A rocking arm on a driverless vehicle rests on a swivel caster at its front end. The arm is only 25 mm thick, so a part is needed between the two. Positions are from the swivel axis.

- Caster plate 80 mm long and 100 mm wide, with four M8 screws from below at 60 by 80 mm.
- The arm ends 34 mm behind the axis, and its underside is flat from there to 92 mm behind it. It has M8 threads 51 and 79 mm behind the axis, and its height can be set to suit.
- Load 470 N upward with a central load, up to 1,470 N off centre or in a shock. The wheel touches the floor 25 mm from the axis: ahead, behind or to either side, as the caster swivels.
- The part swings with the arm, about 13 mm up and down, past a fixed channel on its inner side. From 64 to 84 mm behind the axis the channel comes within 23.5 mm of the centre line; ahead of that, within 57.5 mm.
- 600 a year, dry indoor use.

The caster wants a broad seat and the arm offers a narrow one, so the carrier is a flat plate with a tongue. The pad is 84 by 104 mm and covers the caster's plate. The tongue is 32 mm wide and runs back under the arm to 90 mm behind the swivel. Its straight sides pass the fixed channel with 7.5 mm to spare, where a plate of full width would hit it; the pad passes with 5.5 mm, the least gap.

Thickness follows from the shock load. With the wheel ahead of the axis, 1,470 N acts about 60 mm from the end of the arm: 88 N m, or roughly 50 N/mm² across the pad at 10 mm, and at most 70 in the tongue. With the wheel out to one side, the same load twists the part by 37 N m: at most 43 N/mm² of shear in the tongue, or some 80 N/mm² together with the bending. S235 bears that easily.

The same 10 mm holds the M8 threads for the caster, so no nuts are needed under the arm. Two 9 mm holes in the tongue let screws pass up into the arm. The outline is laser-cut, then the holes are drilled and tapped.

CAD program (FreeCAD, mm):

```python
"""Caster carrier. Screwed under the swing arm's nose; the origin is over the caster's swivel."""

import FreeCAD as App
import Part
from FreeCAD import Vector

CASTER_X = 280
CASTER_HOLES = [(x, y) for x in (-30, 30) for y in (-40, 40)]
CARRIER_T = 10
CARRIER_HEEL = (190, 32)
CARRIER_SCREWS = (201, 229)
CLEAR = {3: 3.4, 4: 4.5, 5: 5.5, 6: 6.6, 8: 9, 10: 11}


def discs(d, z0, z1, points):
    return [Part.makeCylinder(d / 2, z1 - z0, Vector(x, y, z0)) for x, y in points]


def rounded(points, height):
    """A plate on a polygon of (x, y, corner radius)."""
    corners = [Vector(x, y, 0) for x, y, r in points]
    plate = Part.Face(Part.makePolygon(corners + corners[:1])).extrude(Vector(0, 0, height))
    for x, y, r in points:
        middle = Vector(x, y, height / 2)
        plate = plate.makeFillet(r, [e for e in plate.Edges if e.CenterOfMass.distanceToPoint(middle) < 0.001])
    return plate


def mirrored(half):
    """The points of a polygon's upper half, and their images below the x axis."""
    return [*half, *[(x, -y, r) for x, y, r in half[::-1]]]


heel, w = CARRIER_HEEL[0] - CASTER_X, CARRIER_HEEL[1] / 2
carrier = rounded(mirrored([(heel, w, 4), (-60, w, 10), (-42, 52, 8), (42, 52, 8)]), CARRIER_T)
carrier = carrier.cut(discs(8, 0, CARRIER_T, CASTER_HOLES))
carrier = carrier.cut(discs(CLEAR[8], 0, CARRIER_T, [(x - CASTER_X, 0) for x in CARRIER_SCREWS]))

result = carrier
Part.show(result)
```
